A tractor's rear wheel has two wooden discs, each one sheet thick, that must stand two sheets apart: 7 mm and 14 mm as drawn, though the sheet measures 6.4 to 7.4 mm from batch to batch. We need the pieces that fill this distance, 1,600 a year across two wheels per tractor, with four pieces in each wheel.

Eight M3 screws clamp the discs together, evenly spaced on a 54.5 mm circle about the wheel's centre. The outer disc has a round opening of 43.5 mm diameter in its middle, which must stay clear. Near the centre, a hub disc of 18 mm radius takes up part of the gap. From outside, a fixed guard reaches in to a radius of 40 mm while the wheel turns, so stay between the two.

When a hand squeezes the wheel, 50 N at the rim (57.5 mm radius) presses the discs together. Dry indoor use. Waste counts at this number.

Full rings would need two per wheel and waste their middles. With four pieces allowed, I make arcs that nest in the sheet: 7 mm plywood to match the discs, laser-cut, two layers deep, two arcs to a layer.

Each arc spans 90° between its end holes and lies on three screws, so it cannot swing. The second layer is turned by 45° against the first and overlaps it. At four of the eight screws only one layer is present, and these must be tightened gently.

The band is 11 mm wide, from 21.75 to 32.75 mm radius. That leaves 3.9 mm of wood beside each 3.2 mm hole, 3.75 mm to the hub disc and about 7 mm to the guard. A squeeze puts about 50 × (57.5 + 27.25) / (32.75 + 27.25) = 71 N on the nearest arc. Where only one layer is present, the arc's free end bends: 71 × 16 / (11 × 7² / 6) = about 13 MPa, or 15 MPa in a 6.4 mm batch, which plywood bears.

The part in CadQuery (millimetres):

```python
"""Arc spacer."""

import math

import cadquery as cq

SHEET = 7  # set to each batch's measured thickness, 6.4 to 7.4; the discs stand two sheets apart
M3_CLEAR = 3.2
WHEEL_SCREWS, WHEEL_PCD, WHEEL_OPENING = 8, 54.5, 43.5
SPACER_SPAN = 2 * 360 / WHEEL_SCREWS  # an arc spacer lies on three screws

INNER = WHEEL_OPENING / 2
OUTER = WHEEL_PCD - INNER


def polar(radius, angle):
    return radius * math.cos(math.radians(angle)), radius * math.sin(math.radians(angle))


result = (
    cq.Workplane("XY")
    .moveTo(*polar(OUTER, 0))
    .threePointArc(polar(OUTER, SPACER_SPAN / 2), polar(OUTER, SPACER_SPAN))
    .tangentArcPoint(polar(INNER, SPACER_SPAN), relative=False)
    .threePointArc(polar(INNER, SPACER_SPAN / 2), polar(INNER, 0))
    .tangentArcPoint(polar(OUTER, 0), relative=False)
    .close()
    .extrude(SHEET)
    .faces(">Z")
    .workplane(origin=(0, 0, 0))
    .polarArray(WHEEL_PCD / 2, 0, SPACER_SPAN, 3)
    .hole(M3_CLEAR)
)
```
